Inside a ball-shaped robot, one piece holds the battery down and carries the electronics above it. Datum: floor z = 0, y rearwards, ball centre at z 52.5.

- Battery: 68 (x) x 37.2 x 18.8 mm, 95 g, centred at y -12.4, z 44.3 to 63.1, under a foam pad squeezed to 1.4 mm. It must stay put when the robot tumbles.
- Bowl bosses for 2 mm screws, tops at z 51: (±26.3, -35.7) and (±24, 39.2).
- Four posts, 7.8 mm across, pass upwards at (±26.3, 10.5) and (±26.3, 29).
- Main board: underside z 71, screws (±17.5, -17.5) and (±17.5, 36.5).
- Cooling plate: underside z 74.7, screws (±25, 0).
- Charging board: top z 59.9, screws (±8.7, 44), fixed from below.
- Air should pass between battery and boards.
- Everything within 54.5 mm of the ball's centre.
- 60,000 a year.

One moulding in ABS replaces a battery clamp and several brackets. Nobody sees it. The battery weighs 0.93 N at rest, but a tumble multiplies that: a fall of 20 mm, stopped within 1 mm, makes it about 20 times as much, 19 N. An end stop, 18 mm wide and 1.86 mm thick at its root, takes this 10.8 mm below the deck: 19 x 10.8 / (18 x 1.86² / 6) = 20 MPa, half of the 40 MPa or so at which ABS yields. Harder falls have still to be tried.

A deck 1.6 mm thick has its underside at 64.5 mm, which leaves the foam its 1.4 mm. Ribs 2.5 mm high on top stiffen it. The frame's own shapes hold the battery in front and at its ends: two straps 8 mm wide come down 0.4 mm in front of it and end in the front feet, and a stop stands 0.4 mm from each end at its lower edge, and 0.3 mm near the battery's top, because of its draft. Behind it are the bowl's posts at y 10.5. The rear feet are hollow posts with the screw heads at the bottom, so 6 mm screws do.

Posts of different heights, 4.2 mm across at the tip, set the main board and the cooling plate above the deck and the charging board below it. Holes of 8.1 mm let the four posts of the bowl through. Two slots of 20 x 7 mm pass air. All of it draws up and down.

The part in FreeCAD (millimetres):

```python
"""Frame."""

import math
import FreeCAD as App
import Part
from FreeCAD import Vector

DRAFT = 0.6
BAND_LOW = 61.5
USB_H = 3.26
BAY_WALL = 1.8
POCKET_Z = 42.5
PILOT_D, CLEAR_D, BOSS_D, WELL_D, WELL_BORE = 1.6, 2.3, 4.2, 7.2, 4.7  # for 2 mm thread-forming screws
COLUMN_X = 26.3
COLUMN_YS = (10.5, 29)
COLUMNS = [(s * COLUMN_X, y) for y in COLUMN_YS for s in (1, -1)]
PACK_L, PACK_W, PACK_T = 68, 37.2, 18.8  # two 18650 cells
PACK_Y = COLUMN_YS[0] - 4.3 - PACK_W / 2  # ahead of the columns: the robot's weight lies nearly 3 forward and tips it over a step
PACK_Z = POCKET_Z + BAY_WALL
PAD_T = 1.4
DECK_Z, DECK_T, FOOT_Z = PACK_Z + PACK_T + PAD_T, 1.6, 51
STRAP_W, STRAP_Y, FOOT_L = 8, PACK_Y - PACK_W / 2 - 0.3, 7.2  # two straps of the frame reach down in front of the pack
FRONT_FEET, REAR_FEET = [(s * COLUMN_X, STRAP_Y - 4.4) for s in (1, -1)], [(s * 24, 39.2) for s in (1, -1)]
FRAME_SCREWS = FRONT_FEET + REAR_FEET
BOARD_T, THICK_BOARD_T = 1, 1.2
MAIN_Z = 71
MAIN_FRONT = -21
MAIN_SCREWS = ((17.5, -17.5), (-17.5, -17.5), (17.5, 36.5), (-17.5, 36.5))
CHIP_T = 0.9
THERMAL_T = 1.6
SPREADER_Z = MAIN_Z + THICK_BOARD_T + CHIP_T + THERMAL_T
SPREADER_X = 25
SPREADER_Y = 0
INLET_Z = BAND_LOW - USB_H / 2 - BOARD_T
INLET_SCREWS = ((8.7, 44), (-8.7, 44))


def post(x, y, root, tip, d, draft=DRAFT):
    """A drafted round post, d across at its tip."""
    grown = d / 2 + abs(tip - root) * math.tan(math.radians(draft))
    return Part.makeCone(grown, d / 2, abs(tip - root), Vector(x, y, root), Vector(0, 0, tip - root))


def rectangle(x0, x1, y0, y1, z, r=0):
    """A level rectangular wire, with corners of radius r."""
    if not r:
        return Part.makePolygon([Vector(x, y, z) for x, y in ((x0, y0), (x1, y0), (x1, y1), (x0, y1), (x0, y0))])
    centres = [(x1 - r, y1 - r), (x0 + r, y1 - r), (x0 + r, y0 + r), (x1 - r, y0 + r)]
    arcs = [Part.makeCircle(r, Vector(x, y, z), Vector(0, 0, 1), 90 * k, 90 * k + 90) for k, (x, y) in enumerate(centres)]
    edges = []
    for k, arc in enumerate(arcs):
        edges += [Part.makeLine(arcs[k - 1].Vertexes[-1].Point, arc.Vertexes[0].Point), arc]
    return Part.Wire(edges)


def rib(x0, x1, y0, y1, root, tip, corner=0, draft=DRAFT):
    """A drafted rib or block, of these sizes at its tip."""
    grow = abs(tip - root) * math.tan(math.radians(draft))
    x0, x1 = sorted((x0, x1))
    y0, y1 = sorted((y0, y1))
    base = rectangle(x0 - grow, x1 + grow, y0 - grow, y1 + grow, root, corner + grow if corner else 0)
    return Part.makeLoft([base, rectangle(x0, x1, y0, y1, tip, corner)], True, True)


def bore(x, y, z0, z1, d):
    return Part.makeCylinder(d / 2, abs(z1 - z0), Vector(x, y, min(z0, z1)))


def pilot(x, y, mouth, floor, d=PILOT_D, draft=DRAFT):
    """The cored hole for a thread-forming screw, with its lead-in."""
    depth = abs(floor - mouth)
    way = 1 if floor > mouth else -1
    r = d / 2 + 0.02
    lead_in = Part.makeCone(d / 2 + 0.4, r, 0.4, Vector(x, y, mouth - 0.1 * way), Vector(0, 0, way))
    core = Part.makeCone(r, r - depth * math.tan(math.radians(draft)), depth - 0.3, Vector(x, y, mouth + 0.3 * way), Vector(0, 0, way))
    return lead_in.fuse(core)


def side_cut(corners, blends):
    """A side view drawn right through the robot; blends: radius by corner number."""
    view = Part.makePolygon([Vector(-80, y, z) for y, z in corners + corners[:1]])
    p = Part.Face(view).extrude(Vector(160, 0, 0))
    for k, r in blends.items():
        middle = Vector(0, *corners[k])
        p = p.makeFillet(r, [e for e in p.Edges if e.CenterOfMass.distanceToPoint(middle) < 0.01])
    return p


def frame_strap(x):
    """Stops the pack in front, and ends in a foot that is screwed to the bowl."""
    lean, foot = (DECK_Z - FOOT_Z) * math.tan(math.radians(DRAFT)), FOOT_Z + DECK_T
    side = side_cut([(STRAP_Y, DECK_Z), (STRAP_Y - DECK_T, DECK_Z), (STRAP_Y - DECK_T - lean, foot), (STRAP_Y - FOOT_L, foot), (STRAP_Y - FOOT_L, FOOT_Z), (STRAP_Y - lean, FOOT_Z)], {2: 0.6, 5: 1.5})
    return side.common(rib(x - STRAP_W / 2 + lean, x + STRAP_W / 2 - lean, STRAP_Y - FOOT_L + 0.1, STRAP_Y + 5, DECK_Z, FOOT_Z, 2))


top, inner, outer, front = DECK_Z + DECK_T, COLUMN_X - STRAP_W / 2, COLUMN_X + STRAP_W / 2, STRAP_Y - DECK_T
spreader = [(s * SPREADER_X, SPREADER_Y) for s in (1, -1)]

half = [(inner, MAIN_FRONT), (inner, front), (outer, front), (outer, -27), (36.5, -23), (36.5, 0), (33, 8), (33, 33), (27.5, 44), (13, 44), (11.5, 47.5)]
outline = half + [(-x, y) for x, y in reversed(half)]
deck = Part.Face(Part.makePolygon([Vector(x, y, DECK_Z) for x, y in outline + outline[:1]])).extrude(Vector(0, 0, DECK_T))
deck = deck.makeFillet(2, [e for e in deck.Edges if e.BoundBox.ZLength > DECK_T / 2 and e.CenterOfMass.y > STRAP_Y])
openings = [bore(x, y, DECK_Z, top, WELL_D + 0.9) for x, y in COLUMNS]
for y in (12, 29):  # air passes the deck
    openings.append(Part.Face(rectangle(-10, 10, y - 3.5, y + 3.5, DECK_Z, 2)).extrude(Vector(0, 0, DECK_T)))
deck = deck.cut(openings)

added = [frame_strap(x) for x, _ in FRONT_FEET] + [post(x, y, DECK_Z, FOOT_Z, WELL_D) for x, y in REAR_FEET]
added += [rib(s * (PACK_L / 2 + 0.4), s * (PACK_L / 2 + 2), PACK_Y - 9, PACK_Y + 9, DECK_Z, 52) for s in (1, -1)]  # end stops of the pack
added += [rib(-31, 31, y - 0.55, y + 0.55, top, top + 2.5) for y in (-10, sum(COLUMN_YS) / 2)]
added += [rib(x - 0.55, x + 0.55, MAIN_SCREWS[0][1], MAIN_SCREWS[2][1], top, top + 2.5) for x, _ in MAIN_SCREWS[:2]]
added += [post(x, y, top, MAIN_Z, BOSS_D) for x, y in MAIN_SCREWS] + [post(x, y, top, SPREADER_Z, BOSS_D) for x, y in spreader]
added += [post(x, y, DECK_Z, INLET_Z + BOARD_T, BOSS_D) for x, y in INLET_SCREWS]
frame = deck.multiFuse(added).removeSplitter()

holes = [post(x, y, top + 1, FOOT_Z + DECK_T, WELL_BORE) for x, y in REAR_FEET]
holes += [bore(x, y, FOOT_Z, FOOT_Z + DECK_T, CLEAR_D) for x, y in FRAME_SCREWS]
holes += [pilot(x, y, MAIN_Z, DECK_Z + 1) for x, y in MAIN_SCREWS] + [pilot(x, y, SPREADER_Z, DECK_Z + 1.2) for x, y in spreader]
holes += [pilot(x, y, INLET_Z + BOARD_T, top - 1) for x, y in INLET_SCREWS]

result = frame.cut(holes).removeSplitter()
Part.show(result)
```
